A motor charges the breaker's closing spring through a gear wheel and a pawl. When the breaker closes, the cam shaft must be free to run ahead of the wheel. You design the toothed part between pawl and shaft, which also carries the loose wheel.

The cam's left face is the datum, and distances run left. The shaft has splines 8 x 36 x 40 mm. The wheel lies from 19 to 44 mm and has a plain bush of 50 mm bore. A thrust washer begins at 44.5 mm. The pawl is 14 mm thick and sits on the wheel's right face. It pivots 77 mm from the axis in an eye 32 mm across, and its tip reaches in to a radius of 49.4 mm. It drives counter-clockwise, seen from the right.

Charging takes up to 955 N m at 28°/s and must be done within 15 s. The cabinet is closed and dry. 200 a year.

Teeth and wheel bearing are one piece, so the pawl's load has a single short path to the shaft.

- **Teeth:** 18, each with a radial face for the pawl and a ramp that lifts it when the shaft runs ahead. At worst the wheel turns 20° before it bites, which costs 20/28 = 0.7 s.
- **Tooth size:** the pawl pushes with 955/0.054 = 17.7 kN. The root, 16 mm thick and 18.5 mm wide, then bends with 17,700 x 8.5 x 6/(18.5 x 16²) = 191 MPa. The tips, at 58 mm radius, pass 3 mm inside the pawl's eye.
- **Sleeve:** 49.96 mm across and 26 mm long, for a 25 mm wheel. The wheel keeps 0.5 mm of play on each side and can't be pinched.
- **Splines:** they run the full 44.5 mm, so the flanks see 955,000/19/(8 x 2 x 44.5) = 71 MPa.

The pawl drops on the teeth and the bush rubs on the sleeve, so both need a hard skin. I turn the part from 31CrMoV9 bar, broach it, mill the teeth, nitride it and grind the sleeve. A grinding wheel can't finish a sharp corner between sleeve and teeth, and with its 0.5 mm of play the bush would run into what is left there. So the sleeve ends at the teeth in a relief groove, 2 mm wide and 0.3 mm deep. The bush still bears on at least 25 - 2 = 23 mm.

The part in FreeCAD (millimetres):

```python
"""Ratchet. Splined to the cam shaft. The drive pawl pushes it round with 17.5 kN to charge the spring; at closing it runs ahead under the pawl, and wheel and motor stand still.
z = 0 is the middle of the cam, 10 mm to the right of its left face, and z runs to the right."""

import FreeCAD as App
import Part
from FreeCAD import Vector
from math import asin, cos, degrees, radians, sin, tan


def polar(r, angle):
    return Vector(r * cos(radians(angle)), r * sin(radians(angle)), 0)


SHAFT_D = 40
SLIP = 0.04
SPLINES = 8
SPLINE_BORE = 36
SPLINE_W = 7
HUB_HALF = 58
CAM_HALF = 10
WHEEL_W = 25
WHEEL_Z = 4 - HUB_HALF
RATCHET_TEETH, RATCHET_R, RATCHET_ROOT, RATCHET_BLEND, RATCHET_LAND, RATCHET_SLEEVE, END_PLAY = 18, 58, 45.5, 3.3, 2.5, 50, 0.5
RELIEF_W, RELIEF_DEEP = 2, 0.3  # the groove in which the grinding wheel runs out


def corner_arc(before, corner, after, r):
    """Start, middle and end of a corner's radius."""
    a, b = (before - corner).normalize(), (after - corner).normalize()
    half = a.getAngle(b) / 2
    middle = (a + b).normalize()
    return corner + a * (r / tan(half)), corner + middle * (r / sin(half) - r), corner + b * (r / tan(half))


def prism(edges, z0, z1):
    face = Part.Face(Part.Wire(edges))
    face.translate(Vector(0, 0, z0))
    return face.extrude(Vector(0, 0, z1 - z0))


def spline_way():
    """The bore of a hub with straight-sided splines; the first groove points along x."""
    bore, shaft, pitch = SPLINE_BORE / 2, SHAFT_D / 2, 360 / SPLINES
    inner, outer = degrees(asin(SPLINE_W / 2 / bore)), degrees(asin(SPLINE_W / 2 / shaft))
    edges = []
    for k in range(SPLINES):
        a = k * pitch
        start, end = polar(shaft, a - outer), polar(shaft, a + outer)
        land = polar(bore, a + inner)
        edges += [
            Part.LineSegment(polar(bore, a - inner), start).toShape(),
            Part.Arc(start, polar(shaft, a), end).toShape(),
            Part.LineSegment(end, land).toShape(),
            Part.Arc(land, polar(bore, a + pitch / 2), polar(bore, a + pitch - inner)).toShape(),
        ]
    return edges


def ratchet_teeth():
    """Each tooth has a radial face, a land and a ramp."""
    pitch = 360 / RATCHET_TEETH
    roots = []
    for k in range(RATCHET_TEETH):
        a = k * pitch
        roots.append(corner_arc(polar(RATCHET_R, a - pitch + RATCHET_LAND), polar(RATCHET_ROOT, a), polar(RATCHET_R, a), RATCHET_BLEND))
    edges = []
    for k, root in enumerate(roots):
        tip, heel = polar(RATCHET_R, k * pitch), polar(RATCHET_R, k * pitch + RATCHET_LAND)
        following = roots[(k + 1) % RATCHET_TEETH]
        edges += [
            Part.Arc(*root).toShape(),
            Part.LineSegment(root[2], tip).toShape(),
            Part.LineSegment(tip, heel).toShape(),
            Part.LineSegment(heel, following[0]).toShape(),
        ]
    return edges


r, foot, cheek = (RATCHET_SLEEVE - SLIP) / 2, WHEEL_Z - END_PLAY, WHEEL_Z + WHEEL_W + END_PLAY

neck = Part.makeCylinder(r - RELIEF_DEEP, RELIEF_W, Vector(0, 0, cheek - RELIEF_W))  # the floor of the relief groove
sleeve = Part.makeCylinder(r, cheek - RELIEF_W - foot, Vector(0, 0, foot))
sleeve = sleeve.makeChamfer(0.5, [e for e in sleeve.Edges if e.BoundBox.ZMax < foot + 0.1])

piece = prism(ratchet_teeth(), cheek, -CAM_HALF).fuse(neck).fuse(sleeve).removeSplitter()
piece = piece.cut(prism(spline_way(), -HUB_HALF, 0))

result = piece
Part.show(result)
```
